Inside a damper actuator, this piece turns air pressure into rod thrust. Take its flat rear face as datum and measure forward.

A 1 mm rubber diaphragm lies over the face and down the outside, then folds back onto a bore of 44.5 mm radius. The fold should be about 6.5 mm wide, and at rest its bottom is 60.5 mm forward. The rubber must roll over no scar or sharp edge.

A return spring, 67 mm outside and 57.6 mm inside, pushes from within. Its far seat is 143 mm forward and its fitted length is 140 mm. The steel rod, 11.94 mm, ends 4 mm forward and is tapped M5. After 76 mm of travel the piece must stop on ribs now 141 mm forward, which start at 34.5 mm radius.

Air force reaches 1,105 N; −29 to 82 °C. Annual quantity 4,000.

The spring has to sit inside and the rubber outside, so the shape is a cup. I mould it in glass-filled nylon.

The skirt's mouth is 38 mm in radius, which leaves the 6.5 mm fold. It ends 65 mm forward, so it meets the stop ribs after exactly 76 mm and runs 4.5 mm past the bottom of the fold. Its edges are rounded, and the crown's edge has a 4 mm radius for the rubber.

The mould is fed through the middle of the crown and parted at the mouth, so the skirt has no gate scar. The sprue's foot is drilled out and becomes the hole for a countersunk M5 screw into the rod. The head lies 0.3 mm below the face, clear of the diaphragm.

The crown is 3 mm thick, as the spring's length asks. A hub with a 12.15 mm socket centres the rod, the screw pulls it square onto its seat, and six ribs from the hub centre the spring with about 0.5 mm of clearance.

The part in CadQuery (millimetres):

```python
"""Piston. Piston cup with the rod's socket; z points rearward, and the flat rear face lies on z = 146."""

import math
import cadquery as cq

WALL = 3
RIB_T, ROOT_R = 2.2, 0.75  # ribs, and the radius at the root of ribs and bosses
DRAFT = math.tan(math.radians(1))
RIB_DRAFT = math.tan(math.radians(0.6))
SCREW_CIRCLE = 114
REST_Z = 147
DIAPHRAGM_T = 1
PISTON_R, SKIRT_Z, SKIRT_T, CROWN_EDGE_R = 38, 81, 2, 4  # the skirt runs on 4.5 mm past the fold
SKIRT_EDGE_R = 0.4
CROWN_Z = REST_Z - DIAPHRAGM_T
PISTON_HUB_R, PISTON_HUB_Z, SOCKET_D, PISTON_RIBS = 9, 121, 12.15, 6
PISTON_SCREW_HEAD = 11.2
PISTON_HOLE_D = 5.5
PISTON_SCREW_Z = CROWN_Z - 0.3  # the head stays clear of the diaphragm
SPRING_WIRE = 4.7
SPRING_OD = 67
SPRING_SEAT_R = SPRING_OD / 2 - SPRING_WIRE - 0.5
ROD_REAR = 142


def skirt_r(z):
    """The piston's outer radius."""
    return PISTON_R - (z - SKIRT_Z) * RIB_DRAFT


def profile(corners):
    """A closed outline through (u, v) or (u, v, fillet radius)."""
    points = [corner[:2] for corner in corners]
    outline = cq.Sketch().polygon(points + points[:1])
    for u, v, *radius in corners:
        if radius:
            outline = outline.vertices(cq.NearestToPointSelector((u, v, 0))).fillet(radius[0]).reset()
    return outline


def rib(root_z, root, tip_z, tip, thickness=RIB_T):
    """A drafted radial rib along +x; root and tip are its (inner, outer) radii."""
    wide, narrow = thickness / 2, thickness / 2 - abs(tip_z - root_z) * RIB_DRAFT
    side = (
        cq.Workplane("XZ")
        .polyline([(root[0], root_z), (root[1], root_z), (tip[1], tip_z), (tip[0], tip_z)])
        .close()
        .extrude(thickness, both=True)
    )
    section = (
        cq.Workplane("YZ")
        .polyline([(-wide, root_z), (wide, root_z), (narrow, tip_z), (-narrow, tip_z)])
        .close()
        .extrude(SCREW_CIRCLE, both=True)
    )
    return side.intersect(section)


drilled = True

under_z, sink_r = CROWN_Z - WALL, PISTON_SCREW_HEAD / 2 + CROWN_Z - PISTON_SCREW_Z
socket_r, hole_r, seat_end = SOCKET_D / 2, PISTON_HOLE_D / 2, ROD_REAR - 3
mouth_r = socket_r + (seat_end - PISTON_HUB_Z) * RIB_DRAFT
if drilled:
    middle = [(sink_r, CROWN_Z), (hole_r, CROWN_Z - sink_r + hole_r), (hole_r, ROD_REAR)]
else:  # the sprue stands where the screw's hole will be
    middle = [(0, CROWN_Z), (0, ROD_REAR)]
cup = profile([
    (PISTON_R, SKIRT_Z, SKIRT_EDGE_R), (skirt_r(CROWN_Z), CROWN_Z, CROWN_EDGE_R), *middle,
    (socket_r, ROD_REAR), (socket_r, seat_end), (mouth_r, PISTON_HUB_Z + 0.6), (mouth_r + 0.6, PISTON_HUB_Z),
    (PISTON_HUB_R - 0.3, PISTON_HUB_Z), (PISTON_HUB_R, under_z, 0.8),
    (PISTON_R - SKIRT_T - (under_z - SKIRT_Z) * DRAFT, under_z, 1.2), (PISTON_R - SKIRT_T, SKIRT_Z, SKIRT_EDGE_R)])
seat_z = under_z - SPRING_WIRE
gusset_z = PISTON_HUB_Z + 2
centring = rib(under_z + 1, (PISTON_HUB_R - 1, SPRING_SEAT_R), seat_z, (PISTON_HUB_R - 1, SPRING_SEAT_R - 0.2))
gusset = rib(seat_z, (PISTON_HUB_R - 1, SPRING_SEAT_R - 0.2), gusset_z, (PISTON_HUB_R - 1, PISTON_HUB_R + 0.5),
             RIB_T - 2 * (under_z + 1 - seat_z) * RIB_DRAFT)
web = centring.union(gusset)

piston = cq.Workplane("XZ").placeSketch(cup).revolve(360, (0, 0, 0), (0, 1, 0))
for i in range(PISTON_RIBS):
    piston = piston.union(web.rotate((0, 0, 0), (0, 0, 1), i * 360 / PISTON_RIBS))


def at_rib_root(edge):
    """Whether a rib meets the crown or the hub along this edge."""
    kind, z = edge.geomType(), edge.Center().z
    if kind == "LINE":
        return abs(z - under_z) < 1e-3
    if kind == "CIRCLE":
        return abs(z - gusset_z) < 1e-3
    return True  # the ribs' flanks cut the round hub in free curves


result = piston.edges().filter(at_rib_root).fillet(ROOT_R)
```
